This is the housing round the output gears of a robot joint, 46 mm outside. It carries up to 46 N·m for half a second, may reach 70 °C and must weigh little.

From its front face, with angles about the axis, clockwise as seen from the front:
- Front ring, held by eight M2 screws on 40.5 mm from 10°, reaching 2.7 mm in. Between them, M3 screws on 41 mm from 32.5° may poke in by 2 mm.
- Ball bearing, 37 mm outside, from 0 to 4.
- Steel ring gear, 40.98 mm outside, from 4 to 18.6.
- Four 2.5 × 12 mm pins on 41 mm from 21.25°, standing 2.3 mm forward. They lock ring gear, sleeve and front ring together.
- The next housing ring: a 40.98 mm spigot from 18.7, a 46 mm rim at 23.5, and four radial M2 threads at 20.5, from 45°. A channel in its outside at 0°, 3.5 mm wide and 1 mm deep, runs on into this part.

Yearly need: 1,500.

Two bores do most of the work. The front one is 37.02 mm for 4 mm, with play for retaining compound, because warm aluminium would let go of a lightly pressed bearing. The rest is 41 mm, so the ring gear and the spigot enter from behind; the wall there is 2.5 mm.

The pins lie on the seam at 41 mm. For the first 4 mm each is wholly in the sleeve. Further back, half of it lies in the sleeve and half in the ring gear, so it locks both. Outside it 1.25 mm of wall remains.

The clearance holes for the M3 tips are 3.2 mm wide and only 2 mm deep, with 0.4 mm left to the bearing seat. Radial screw heads are sunk 0.1 mm to keep the outside at 46.

6061 tube is light and turns well. The pin holes and the M2 holes in the front face are made while the bore is still under 37 mm, with metal all round them. In the finished 41 mm bore, drill and reamer would run half in air behind the first 4 mm, and wander. The rest is then milled and drilled, and the part is anodised black. A shallow channel with a deeper pocket marks the side; its floor stays closed.

The part in build123d (millimetres):

```python
"""Front sleeve."""

import math
from collections import namedtuple
from build123d import *

BOND = 0.02  # play for retaining compound
LEAD_IN = 0.3
EDGE = 0.15
M2 = 2
M2_CORE = 1.6
M2_CLEAR = 2.2
M3_CLEAR = 3.2
HEAD_H = 1.2
CONE_D = M2 + 2 * HEAD_H  # ISO 15065 countersink
RADIAL_SCREW = 5
BODY_D = 46
FRONT_SLEEVE_L = 23.5
FACE_PCD, FACE_SCREWS = 40.5, 8
MOUNT_PCD = 41  # the M3 threads lie between the screws, 0.25 further out to leave a wall to the bearing's seat
FACE_STEP = 360 / FACE_SCREWS
FACE_THREAD, FACE_DRILL = 4.2, 5.2
MOUNT_ROOM = 2  # the mounting threads are the front ring's; the sleeve clears the screws' tips by this much
CHANNEL_ANGLE = 305
FRONT_SCREW_ANGLE = -CHANNEL_ANGLE % FACE_STEP
RADIAL_SCREWS, RADIAL_ANGLE, RADIAL_INSET, RADIAL_SUNK = 4, 45, 3, 0.1
CHANNEL_W = 3.5
CHANNEL_DEPTH = 1
WINDOW_FROM, WINDOW_L, WINDOW_R, WINDOW_DEPTH = 16.2, 3.6, 1.1, 1.6  # its windows keep a floor, so the wall stays shut
RING_SEAT = 41
Keys = namedtuple("Keys", "d length proud count angle")  # m6 pins on the seam of sleeve and ring gear, proud into the ring in front
FRONT_KEYS = Keys(2.5, 12, 2.3, 4, FRONT_SCREW_ANGLE + FACE_STEP / 4)  # at stall they bear with 120 MPa in the front ring
REAM_STOCK = 0.1
REAM_ROOM = 0.5
MAIN_BEARING = MAIN_BORE, MAIN_D, MAIN_W, MAIN_LAND, MAIN_LIP = 30, 37, 4, 32, 35  # 6706
MAIN_SEAT = MAIN_D + BOND
FRONT_SLEEVE = (
    [(BODY_D, 0, EDGE), (BODY_D, FRONT_SLEEVE_L, EDGE)],
    [(MAIN_SEAT, 0, EDGE), (MAIN_SEAT, MAIN_W), (RING_SEAT, MAIN_W), (RING_SEAT, FRONT_SLEEVE_L, LEAD_IN)])


def polar(radius, angle):
    return radius * math.cos(math.radians(angle)), radius * math.sin(math.radians(angle))


def spaced(count, first=0):
    return [first + k * 360 / count for k in range(count)]


def bolt_circle(diameter, count, first=0):
    return [polar(diameter / 2, angle) for angle in spaced(count, first)]


def from_front(points, z=0):
    return [Location(Plane((x, y, z), x_dir=(1, 0, 0), z_dir=(0, 0, -1))) for x, y in points]


def radial(diameter, z):
    """The places of the radial screws, z pointing outward."""
    return [Rot(0, 0, angle) * Pos(diameter / 2, 0, z) * Rot(0, 90, 0) for angle in spaced(RADIAL_SCREWS, RADIAL_ANGLE)]


def chamfered(outline):
    """Outside and inside as points (radius, z), with the chamfers cut."""
    outside, inside = outline
    loop = outside + inside[::-1]
    spots = [Vector(corner[0] / 2, corner[1]) for corner in loop]
    sides = [], []
    for k, (corner, spot) in enumerate(zip(loop, spots)):
        neighbours = spots[k - 1], spots[(k + 1) % len(loop)]
        cut = [spot + (other - spot).normalized() * corner[2] for other in neighbours] if corner[2:] else [spot]
        sides[k >= len(outside)].extend((p.X, p.Y) for p in cut)
    return sides[0], sides[1][::-1]


def half_section(outline):
    outside, inside = chamfered(outline)
    with BuildSketch(Plane.XZ) as section:
        Polygon(*outside, *inside[::-1], align=None)
    return section.sketch


def channel(start, end, depth=CHANNEL_DEPTH):
    """An outline on the channel's floor, between two heights of z."""
    with BuildSketch(Plane.YZ.offset(BODY_D / 2 - depth)) as floor:
        with Locations((0, (start + end) / 2)):
            RectangleRounded(CHANNEL_W, end - start, WINDOW_R)
    return floor.sketch


def bevelled_hole(diameter, depth, bevel=EDGE):
    CounterSinkHole(diameter / 2, diameter / 2 + bevel, depth, 90)


def key_hole(keys, depth, play=0):
    """Reamed to this depth, in a drilled hole that goes a little further."""
    bevelled_hole(keys.d + play, depth)
    Hole((keys.d - REAM_STOCK) / 2, depth + REAM_ROOM)


def key_places(keys):
    return bolt_circle(RING_SEAT, keys.count, keys.angle)


FRONT_SCREW_PLACES = bolt_circle(FACE_PCD, FACE_SCREWS, FRONT_SCREW_ANGLE)
MOUNT_PLACES = bolt_circle(MOUNT_PCD, FACE_SCREWS, FRONT_SCREW_ANGLE + FACE_STEP / 2)


def sleeve(outline, length, screws, keys, channel_from):
    with BuildPart() as tube:
        revolve(half_section(outline), Axis.Z)
        with Locations(from_front(screws)):
            Hole(M2 / 2, FACE_THREAD)
            Hole(M2_CORE / 2, FACE_DRILL)
        with Locations(from_front(key_places(keys))):
            key_hole(keys, keys.length - keys.proud)
        with Locations(radial(BODY_D + 2 * EDGE, length - RADIAL_INSET)):
            CounterSinkHole(M2_CLEAR / 2, CONE_D / 2 + RADIAL_SUNK + EDGE, RADIAL_SCREW, 90)
        extrude(channel(channel_from, length + CHANNEL_W), CHANNEL_W, mode=Mode.SUBTRACT)
        extrude(channel(WINDOW_FROM, WINDOW_FROM + WINDOW_L, WINDOW_DEPTH), CHANNEL_W, mode=Mode.SUBTRACT)
    return tube.part


with BuildPart() as tube:
    add(sleeve(FRONT_SLEEVE, FRONT_SLEEVE_L, FRONT_SCREW_PLACES, FRONT_KEYS, WINDOW_FROM))
    with Locations(from_front(MOUNT_PLACES)):
        Hole(M3_CLEAR / 2, MOUNT_ROOM)

result = tube.part
```
